A connector box at the back of a motor is closed by a cast lid, and this part keeps jets of water out of the joint between -20 and 90 °C. The box face is 83.6 mm wide and runs from 41.8 mm below the shaft axis to 51.5 mm above it, with walls 3.5 mm thick at the sides and 5 mm at the top, thicker round the screws and by 5 mm at the roof's middle, and both lower corners hollowed beyond 29.8 mm from the axis both ways; the lid is held by four M4 screws at 36.5 mm either side of the axis, 45.5 mm above and 24.5 mm below it, and stops on 6.6 mm round feet at those screws, 1.0 mm off the box. The lid is thin and must not bow between its screws; 2,000 a year.

Four screws on a thin lid can't press hard, so the seal has to be soft. Closed-cell silicone sponge gives way easily, takes the temperature and doesn't soak up water. Solid rubber would bow the lid between the screws.

The sheet is 1.5 mm thick. The lid stops at 1.0 mm, so the sponge is squeezed by a third however hard the screws are tightened.

The outline follows the box 0.2 mm inside its edge, and the opening follows the box's mouth, which leaves 3.3 mm of seal along the side walls. Four 6.6 mm holes let the feet through and locate the gasket. The narrowest place is 1.4 mm, between the upper holes and the opening, and a water test should look there first. A steel-rule die cuts everything in one stroke.

The model, in CadQuery:

```python
"""Cover gasket."""

import cadquery as cq

AXIS_HEIGHT = 41.8
FLUTE_R = 10
CAST_R = 1.5
BOX_TOP = 51.5
STEP_FLUTE = 28.2
END_FLUTE = 29.8
WALL, ROOF = 3.5, 5
RIB_W, RIB_H = 18, 5  # thickens the middle of the box's roof
BOSS_R = 5
COVER_SCREWS = [(side * 36.5, y) for y in (45.5, -24.5) for side in (-1, 1)]
GASKET_T, GASKET_INSET, FOOT_D = 1.5, 0.2, 6.6  # four feet stop the cover with its gasket squeezed by a third


def mirrored(half):
    """A closed outline from its half at +x."""
    return half + [(-x, y) for x, y in half[::-1]]


def cover_outline(thickness, inset):
    """The back of the connector box."""
    side, top, flute = AXIS_HEIGHT - inset, BOX_TOP - inset, END_FLUTE - inset
    return (
        cq.Workplane("XY")
        .polyline(mirrored([(flute, -side), (flute, -flute), (side, -flute), (side, top)]))
        .close()
        .extrude(thickness)
        .edges("|Z")
        .filter(lambda e: max(abs(e.Center().x), -e.Center().y) < side - 0.01)
        .fillet(FLUTE_R + inset)
        .edges("|Z")
        .filter(lambda e: max(abs(e.Center().x), -e.Center().y) > side - 0.01)
        .fillet(CAST_R - inset)
    )


def box_mouth(thickness):
    """The opening of the connector box, round the four screw bosses and the roof's rib."""
    side, roof, flute_wall = AXIS_HEIGHT - WALL, BOX_TOP - ROOF, STEP_FLUTE - WALL
    (x, upper), (_, lower) = COVER_SCREWS[1], COVER_SCREWS[3]
    return (
        cq.Workplane("XY")
        .polyline(mirrored([(flute_wall, -side), (flute_wall, lower - BOSS_R), (x - BOSS_R, lower + BOSS_R), (side, lower + 2 * BOSS_R),
                            (side, upper - 1.6 * BOSS_R), (x - 1.6 * BOSS_R, roof), (RIB_W / 2 + RIB_H, roof), (RIB_W / 2, roof - RIB_H)]))
        .close()
        .extrude(thickness)
        .edges("|Z")
        .fillet(BOSS_R)
    )


gasket = (
    cover_outline(GASKET_T, GASKET_INSET)
    .cut(box_mouth(GASKET_T))
    .faces(">Z")
    .workplane(origin=(0, 0, GASKET_T))
    .pushPoints(COVER_SCREWS)
    .hole(FOOT_D)
)

result = gasket
```
